The rechargeable pack of a leg brace needs its outer shell; a separate floor plate, 1.1 thick, will be glued in from below. Datum: the dock's lower end, middle; y up, z outward, in mm.

The NiMH cells come as a block 21.4 wide, 58 long and 10.7 high, from y 4.7, standing on the floor plate. The dock is 33.4 wide inside, from y 2.3 to 74, its floor at z -3.5. Its lower wall, 2.3 thick, has a slot 14.4 wide from z -4.0 to -1.3. The shell hooks in there, then swings home through 10°. At the top a sprung latch tongue, 12 wide, snaps over it: tip at y 72.1, underside at z 3, travel 2. The shell must push the tongue aside by itself as it comes in.

The wearer handles it daily, outdoors too, and may drop it. 150 a year.

A thin box that gets dropped, at 150 a year, suits sintered PA12: it is tough and needs no mould. It is printed face down and open below, so the powder falls out and the cells go in with the floor plate.

The outside is 33 mm wide, from y 2.5 to 73.6, with 1.1 mm walls and the edges of both sides rounded to 2 mm for the hand. The edges across the roof are left square, and are to be broken by 0.5 mm with a file after printing. The roof is at z 13 over the lower part and steps down to z 10 from y 48, which still clears the cells by 0.4 mm.

A toe 14 mm wide, 2.5 mm long and 1.8 mm thick hooks into the dock's slot. The upper end wall is 2.75 mm thick because two cuts weaken it. A slope at its foot, 1.5 mm over 4 mm, pushes the latch aside on the way in. A notch 12.4 mm wide and 1.7 mm deep then gives the tongue a ledge at z 3. About 1 mm of wall is left behind the notch.

NiMH cells can give off hydrogen when overcharged, and once the floor plate is glued in, a shell without a vent would leave the gas no way out. So a hole 1.5 mm wide goes through the lower end wall, in the middle at z 5: there it is clear of the dock's wall, which ends at z 2.5, and faces down, away from the rain. The cells stand 1.1 mm behind the wall and leave the hole open.

The part in CadQuery (millimetres):

```python
"""Battery case."""

import cadquery as cq

FIT = 0.2
HOLDER_L = 88
PACK_W, PACK_Y, PACK_STEP, PACK_HIGH, PACK_LOW, PACK_EDGE_R = 33, (2.5, 73.6), (44.5, 48), 13, 10, 2
TONGUE_W = 12
TONGUE_LAP = 1.5
PACK_WALL = 1.1
PACK_Z = -3.3
PACK_LEAD = (1.5, 4)
TOE = (14, 2.5, 1.8)
LEDGE_Z = 3
PACK_VENT = (1.5, 5)  # width and z of the hole that lets the cells' hydrogen out


def pack_body(inset):
    (start, end), (step, stepped) = PACK_Y, PACK_STEP
    return (
        cq.Workplane("YZ")
        .polyline([
            (start + inset, PACK_Z),
            (end - 2.5 * inset, PACK_Z),
            (end - 2.5 * inset, PACK_LOW - inset),
            (stepped - inset / 2, PACK_LOW - inset),
            (step - inset / 2, PACK_HIGH - inset),
            (start + inset, PACK_HIGH - inset),
        ])
        .close()
        .extrude(PACK_W / 2 - inset, both=True)
        .faces("|X")
        .edges("not <Z")
        .fillet(PACK_EDGE_R - inset)
    )


def make_battery_case():
    lead = (
        cq.Workplane("YZ")
        .polyline([
            (PACK_Y[1] - PACK_LEAD[0], PACK_Z),
            (PACK_Y[1], PACK_Z),
            (PACK_Y[1], PACK_Z + PACK_LEAD[1]),
        ])
        .close()
        .extrude(PACK_W, both=True)
    )
    toe = cq.Workplane("XY", origin=(0, PACK_Y[0] - TOE[1], PACK_Z)).box(*TOE, centered=(True, False, False))
    notch_y = PACK_Y[1] - TONGUE_LAP - FIT
    notch = cq.Workplane("XY", origin=(0, notch_y, LEDGE_Z)).box(
        TONGUE_W + 2 * FIT, HOLDER_L - notch_y, PACK_HIGH, centered=(True, False, False)
    )
    # the vent, through the lower end wall
    vent = (
        cq.Workplane("XZ", origin=(0, PACK_Y[0], PACK_VENT[1]))
        .circle(PACK_VENT[0] / 2)
        .extrude(1.5 * PACK_WALL, both=True)
    )
    return pack_body(0).cut(pack_body(PACK_WALL)).cut(lead).union(toe).cut(notch).cut(vent)


result = make_battery_case()
```
